A spraying drone's 10 L of liquid hangs between its four legs, in a vessel that also carries 5.2 kg of battery packs on top and must bear landings at three times the weight; 2,000 a year, in sun and farm chemicals, from a moulder that can't hold metal inserts in its tools. Measured from the craft's centreline and the ground, with the nose toward -y, the legs start at height 589, at x = ±105, y = -80 and x = ±89, y = 70, lean out 21.5 degrees, and each has a mount 178 mm down it with two M5 screws 32 mm apart, 19 mm inside the leg's axis. A tray needs M4 threads at x = ±60, y = -116 and 104, height 440; a pump needs four on a 64 x 52 mm pattern under the tail, centred at y = 68; a radar housing needs six M3 on the nose at y = -262, at x = ±25 and height 406, x = ±37 and height 381, and x = ±36 and height 355; a 110 mm filler neck stands at y = -195, height 450, and a 42 mm outlet neck at y = -30, height 266.

A closed vessel at 2,000 a year suits rotation moulding in HDPE, which stands farm chemicals. The wall is 3 mm, and the edges of the body, the filler's shoulder and the lugs are rounded to 10 mm. The corners where these meet are still drawn sharp; they need a radius of at least 3 mm before the tool is made, so that the wall forms evenly there and has no notch to crack from.

The sides follow the legs' lean and narrow toward the tail, so all four mounts meet flat faces. The floor falls from nose and tail to the outlet, the lowest point, and all but a little can drain. The slope under the tail makes room for the pump. By estimate it holds about 12 L, to be checked by filling.

The tool can't hold inserts, so loose pins form 22 closed pockets, and brass inserts are melted in later. Each pocket is 0.4 mm under its insert's knurl and 1.5 mm deeper, for the melt. The wall closes 3 mm thick round each one, so no screw can leak.

Straps round the tray hold the packs; four lugs beside the top deck, about 13 mm clear of them, only stop a pack that slips sideways. A groove stiffens each side of the belly. Its rim is rounded to 6 mm outside and 3 mm inside, since a sharp one would be a notch to crack from. Between the lugs the sides stay plain: a recess there would meet no need and add another such rim. Only two holes pierce the wall, 105 and 37 mm, countersunk for welding in the necks.

The part in FreeCAD (millimetres):

```python
"""Tank."""

import math
import FreeCAD as App
import Part
from FreeCAD import Vector

ARM_Z = 625
DRILL_POINT = 118
BODY_BOTTOM = -36
LEG_LEAN, SKID_TOE = 21.5, 6
GEAR_X, GEAR_Y, LEG_HALF = 97, -5, 75
MOUNT_AT = 178
TANK_GAP = 19
MOUNT_BOLT = 16
TANK_WALL, TANK_ROUND = 3, 10
TANK_DECK, TANK_SHOULDER, TANK_LUGS, TANK_GIRTH, TANK_FLOOR = 440, 450, 464, 382, 266
TANK_NOSE, TANK_TAIL, TANK_BAY = -262, 138, 92
TANK_LUG_Y = ((-150, -48), (18, 104))
TANK_SUMP, TANK_SUMP_Y = 52, (-62, 0)
GROOVE_R, GROOVE_DEPTH, GROOVE_ENDS = 16, 3, ((0, 352), (24, 308))  # one stiffens each side of the belly: y and z of its ends
GROOVE_RIM = 6  # the radius of its rim outside, which leaves 3 inside the wall
TANK_CHIN, TANK_HEEL = 338, 366  # heights of the floor at nose and tail
NECK_Y = -195
NECK_D = 110
OUTLET_Y = -30
OUTLET_D = 42
SPOUT_STEP = 2.5
WELD_BITE = 0.5
INSERT_BITE, INSERT_SPARE = 0.4, 1.5  # a pocket is so much smaller across than its insert's knurl, and so much deeper, for the melt
TRAY_Y = (-124, 114)
TRAY_SCREWS = [(x, y) for x in (-60, 60) for y in (-116, 104)]
RADAR_Z = 388
RADAR_SCREWS = [(s * x, z) for x, z in ((25, 18), (37, -7), (36, -33)) for s in (-1, 1)]
PUMP_Y, PUMP_FEET = 68, [(x, y) for x in (-32, 32) for y in (-26, 26)]
UP, DOWN = Vector(0, 0, 1), Vector(0, 0, -1)
ACROSS, ALONG = Vector(1, 0, 0), Vector(0, 1, 0)


def placed(x, y, z, axis=UP, angle=0):
    """A place at that point, turned about that axis."""
    return App.Placement(Vector(x, y, z), App.Rotation(axis, angle))


def frame(origin, x_dir, z_dir):
    """A place with those directions of x and z, which are square to each other."""
    x, z = Vector(x_dir).normalize(), Vector(z_dir).normalize()
    return App.Placement(origin, App.Rotation(x, z.cross(x), z, "ZXY"))


def point(place, *at):
    return place.multVec(Vector(*at))


def way(place, *along):
    return place.Rotation.multVec(Vector(*along))


def hole(at, along, d, depth, countersink):
    """The room of a drilled hole; depth is that of the full diameter."""
    r, sink = d / 2, countersink / 2
    tip = depth + r / math.tan(math.radians(DRILL_POINT / 2))
    points = [(0, 0), (sink, 0), (r, sink - r), (r, depth), (0, tip), (0, 0)]
    profile = Part.Face(Part.makePolygon([Vector(x, 0, z) for x, z in points]))
    bit = profile.revolve(Vector(0, 0, 0), UP, 360)
    return bit.transformed(App.Placement(Vector(*at), App.Rotation(UP, along)).toMatrix())


SIDES = [placed(s * GEAR_X, GEAR_Y, ARM_Z + BODY_BOTTOM, UP, s * SKID_TOE + 90 - 90 * s) for s in (1, -1)]
LEANING = placed(0, 0, 0, ALONG, -LEG_LEAN)
LEG_SEATS = [side * placed(0, y, 0) for side in SIDES for y in (-LEG_HALF, LEG_HALF)]
LEGS = [seat * LEANING for seat in LEG_SEATS]


def through(a, b, c):
    """The plane through three points, facing away from the middle of the tank."""
    a, b, c = Vector(a), Vector(b), Vector(c)
    normal = (b - a).cross(c - a).normalize()
    return a, normal if normal.dot(a - Vector(0, -40, TANK_GIRTH)) > 0 else normal * -1


def faceted(planes, under, inner=None):
    """The room behind planes of (point, normal) and their mirror images, with its edges rounded; with an inner plane, the side at +x only."""
    block = Part.makeBox(800, 800, 800, Vector(-400, -400, TANK_GIRTH - 400))
    for at, normal in planes + [inner] * bool(inner):
        at, normal = Vector(at), Vector(normal).normalize()
        for s in (1, -1) if abs(normal.x) > 1e-6 and not inner else (1,):
            n = Vector(s * normal.x, normal.y, normal.z)
            start = Vector(s * at.x, at.y, at.z) - n * TANK_ROUND
            block = block.cut(Part.makeCylinder(1500, 1500, start, n))
    rounded = block.Solids[0].makeOffsetShape(TANK_ROUND - under, 1e-4, inter=True, join=0)
    return Part.makeSolid(rounded.Shells[0])


TANK_SIDE = point(SIDES[0] * LEANING, -TANK_GAP, 0, 0), way(SIDES[0] * LEANING, 1, 0, 0)


def girth(y, z=TANK_GIRTH, side=TANK_SIDE):
    """The point of the tank's side at +x that has that y and z."""
    at, n = side
    return Vector(at.x - ((y - at.y) * n.y + (z - at.z) * n.z) / n.x, y, z)


TANK_BELLY = through((0, TANK_SUMP_Y[1], TANK_FLOOR), (1, TANK_SUMP_Y[1], TANK_FLOOR), (0, TANK_TAIL, TANK_HEEL))
BELLY = frame(Vector(0, PUMP_Y, TANK_FLOOR + (TANK_HEEL - TANK_FLOOR) * (PUMP_Y - TANK_SUMP_Y[1]) / (TANK_TAIL - TANK_SUMP_Y[1])), Vector(-1, 0, 0), TANK_BELLY[1])


def capsule(r, long):
    """A round bar along z with ball ends, whose centres are so far apart."""
    h, k = long / 2, r * math.sqrt(0.5)
    bottom, low, high, top = Vector(0, 0, -h - r), Vector(r, 0, -h), Vector(r, 0, h), Vector(0, 0, h + r)
    wire = Part.Wire([
        Part.Arc(bottom, Vector(k, 0, -h - k), low).toShape(),
        Part.makeLine(low, high),
        Part.Arc(high, Vector(k, 0, h + k), top).toShape(),
        Part.makeLine(top, bottom),
    ])
    return Part.Face(wire).revolve(Vector(0, 0, 0), UP, 360)


def tank_form(under=0.0):
    """The tank's outside, or the face that lies so far under it."""
    cheek, hip, nose_corner, tail_corner = girth(-135), girth(108), Vector(78, TANK_NOSE, TANK_GIRTH), Vector(112, TANK_TAIL, TANK_GIRTH)
    front_corner, bilge = through(cheek, nose_corner, nose_corner + Vector(-20, 12, 60)), through(cheek - UP * 6, hip - UP * 6, (TANK_SUMP, TANK_SUMP_Y[0], TANK_FLOOR))
    nose = (0, TANK_NOSE, TANK_GIRTH), (0, -1, 0)

    def behind(plane, step):
        return Vector(plane[0]) - Vector(plane[1]).normalize() * step, plane[1]

    hull = faceted([((0, 0, TANK_DECK), UP), TANK_SIDE, front_corner, nose, through(hip, tail_corner, tail_corner + Vector(-14, -6, 60)), ((0, TANK_TAIL, TANK_GIRTH), (0, 1, 0)),
                    ((0, 0, TANK_FLOOR), DOWN), TANK_BELLY, through((0, TANK_SUMP_Y[0], TANK_FLOOR), (1, TANK_SUMP_Y[0], TANK_FLOOR), (0, TANK_NOSE, TANK_CHIN)),
                    bilge, through(cheek, nose_corner, (66, TANK_NOSE, TANK_CHIN)),
                    through(cheek - UP * 6, (66, TANK_NOSE, TANK_CHIN + 4), (TANK_SUMP - 8, TANK_SUMP_Y[0], TANK_FLOOR))], under)
    sunk = (0, 0, TANK_DECK - 36), DOWN
    shoulder = faceted([((0, 0, TANK_SHOULDER), UP), sunk, behind(TANK_SIDE, 9), behind(front_corner, 3), behind(nose, 2), ((0, TRAY_Y[0] - 4, TANK_DECK), (0, 1, 0.6))], under)
    lugs = []
    for y0, y1 in TANK_LUG_Y:  # four lugs keep the packs in their bay
        lug = faceted([((0, 0, TANK_LUGS), UP), behind(sunk, 2), behind(TANK_SIDE, 3), behind(front_corner, 1), ((0, y0, TANK_DECK), (0, -1, 0.5)), ((0, y1, TANK_DECK), (0, 1, 0.5))], under, ((TANK_BAY, 0, TANK_DECK), (-1, 0, 0.5)))
        lugs += [lug, lug.mirror(Vector(0, 0, 0), ACROSS)]
    a, b = (girth(y, z, bilge) + bilge[1] * (GROOVE_R - GROOVE_DEPTH) for y, z in GROOVE_ENDS)
    r, long = GROOVE_R + under, (b - a).Length
    axis = Part.makeLine(a, b)
    form = hull
    for s in (1, -1):
        middle, out, run = (Vector(s * v.x, v.y, v.z) for v in ((a + b) * 0.5, bilge[1], b - a))
        form = form.cut(capsule(r, long).transformed(frame(middle, out, run).toMatrix()))
    rims = []  # the grooves' rims
    for edge in form.Edges:
        if edge.Degenerated:
            continue
        p = edge.valueAt((edge.FirstParameter + edge.LastParameter) / 2)
        on_groove = abs(axis.distToShape(Part.Vertex(abs(p.x), p.y, p.z))[0] - r) < 0.01
        # the full-radius arcs are where a groove runs smoothly into its ball ends
        smooth = isinstance(edge.Curve, Part.Circle) and abs(edge.Curve.Radius - r) < 0.01
        if on_groove and not smooth:
            rims.append(edge)
    form = form.makeFillet(GROOVE_RIM - under, rims)
    return form.fuse([shoulder, *lugs])


MOUNTS = [leg * placed(0, 0, -MOUNT_AT) for leg in LEGS]
RADAR = placed(0, TANK_NOSE, RADAR_Z, ACROSS, 90)  # z forward, y up
M5_INSERTS = [mount * placed(-TANK_GAP, y, 0, ALONG, 90) for mount in MOUNTS for y in (-MOUNT_BOLT, MOUNT_BOLT)]
M4_INSERTS = [placed(*p, TANK_DECK) for p in TRAY_SCREWS] + [BELLY * placed(*p, 0) for p in PUMP_FEET]
M3_INSERTS = [RADAR * placed(*p, 0) for p in RADAR_SCREWS]
INSERTS = {3: M3_INSERTS, 4: M4_INSERTS, 5: M5_INSERTS}
INSERT_BODY = {3: (7, 8), 4: (8, 10), 5: (10, 11)}  # across the knurl, and depth in the tank
TANK_HOLES = [hole(at, along, d - 2 * SPOUT_STEP, TANK_WALL + 2, countersink=d - 2 * (SPOUT_STEP - WELD_BITE))
              for at, along, d in (((0, NECK_Y, TANK_SHOULDER), DOWN, NECK_D), ((0, OUTLET_Y, TANK_FLOOR), UP, OUTLET_D))]


def insert_room(size, cover=0.0):
    """An insert's pocket under the tank's skin, with so much plastic round it."""
    d, depth = INSERT_BODY[size]
    h = depth + INSERT_SPARE + cover
    room = Part.makeCylinder((d - INSERT_BITE) / 2 + cover, h, Vector(0, 0, -h))
    if cover:
        room = room.makeFillet(cover, [e for e in room.Edges if e.CenterOfMass.z < -h + 0.01])
    return room


def insert_rooms(cover=0.0):
    return [insert_room(size, cover).transformed(place.toMatrix()) for size, places in INSERTS.items() for place in places]


outside, inside, bosses, pockets = tank_form(), tank_form(TANK_WALL), insert_rooms(TANK_WALL), insert_rooms()
cavity = inside.cut(bosses)  # the wall closes over each insert's pocket
tank = outside.cut(cavity)
tank = tank.cut(pockets)
tank = tank.cut(TANK_HOLES)

result = tank
Part.show(result)
```
